Two of these side plates, one left and one right, stand on a robot's turning neck and hold the gearmotor that nods its head, with 200 needed a year. From the nod axis, each plate holds a bearing of 22 mm outside diameter, 6 mm wide on the left and 7 on the right, takes the gearbox's four M4 screws on a 33 mm square, and stands on a level table 133 mm below, where two M4 screws from beneath, 28 mm apart, are centred 18 mm ahead of the axis; the right one also holds a 5 mm stop pin 16.5 mm behind the axis, and both take two M3 cover screws 4 mm ahead, 51 and 73 mm down. A guest may push the 2.3 kg head backward with 50 N at 165 mm above the axis, which puts up to about 300 N on the pin, as the drive's slip clutch holds 4 N m of it.

Every interface lies in one plane except the foot screws, so this is a flat plate: 7.94 mm aluminium 5052, laser-cut, with the bearing and pin seats reamed.

The foot and the bearing set the thickness. It takes the full 7 mm bearing, and an M4 thread in the plate's edge keeps about 2 mm of metal on each side. Strength is ample: the push gives 50 × 298 mm = 15 N m at the foot, half on each plate, or about 3 MPa over its 44 mm width.

The outline follows the gearbox's 46 mm width at the top, then slants forward to a foot centred over its screws. The pin's hole leaves 3 mm to the bearing seat and 4 mm to the edge.

Both bearings share the same outside diameter, so one piece serves both sides. The left one simply leaves its pin hole empty.

CAD program (build123d, mm):

```python
"""Neck cheek. x and y are the robot's y (backward) and z (up), from the nod axis."""

from build123d import *

THICK = 7.94
CLEAR = {3: 3.4, 4: 4.5, 5: 5.5, 6: 6.6}  # clearance holes by screw size
LIGHT_PRESS = 0.01
PRESS = 0.02
NECK_Y = 68
TILT_Y = 86
TILT_Z = 1335
GEARBOX = (46, 32)
GEARBOX_DROP = 35
GEARBOX_PITCH = 33
TILT_STOP_R = 16.5
TILT_BEARING = (8, 22, 7)
TILT_SEAT = TILT_BEARING[1] - LIGHT_PRESS
PAN_PIN = (5, 16)
GEAR_W = 8
GEAR_Z = 1188
TABLE_T = 6
CHEEK_PITCH = 28
TABLE_Z = GEAR_Z + GEAR_W + TABLE_T
CHEEK_THREAD = 10
COVER_SCREWS = [(82, 1262), (82, 1284)]  # y, z

half, foot, middle = GEARBOX[0] / 2, TABLE_Z - TILT_Z, NECK_Y - TILT_Y
with BuildPart() as part:
    with BuildSketch() as flat:
        Polygon((middle - 22, foot), (middle + 22, foot), (half, -GEARBOX_DROP), (half, half), (-half, half), (-half, -GEARBOX_DROP), align=None)
        fillet(flat.vertices().group_by(Axis.Y)[-1], 6.5)
        Circle(TILT_SEAT / 2, mode=Mode.SUBTRACT)
        with Locations((TILT_STOP_R, 0)):
            Circle((PAN_PIN[0] - PRESS) / 2, mode=Mode.SUBTRACT)
        with GridLocations(GEARBOX_PITCH, GEARBOX_PITCH, 2, 2):
            Circle(CLEAR[4] / 2, mode=Mode.SUBTRACT)
        with Locations([(y - TILT_Y, z - TILT_Z) for y, z in COVER_SCREWS]):
            Circle(3 / 2, mode=Mode.SUBTRACT)  # M3
    extrude(amount=THICK)
    with Locations(Plane((middle, foot, THICK / 2), x_dir=(1, 0, 0), z_dir=(0, -1, 0))), GridLocations(CHEEK_PITCH, 0, 2, 1):
        Hole(4 / 2, CHEEK_THREAD)  # M4
        Hole(3.3 / 2, CHEEK_THREAD + 1.4)

result = part.part
```
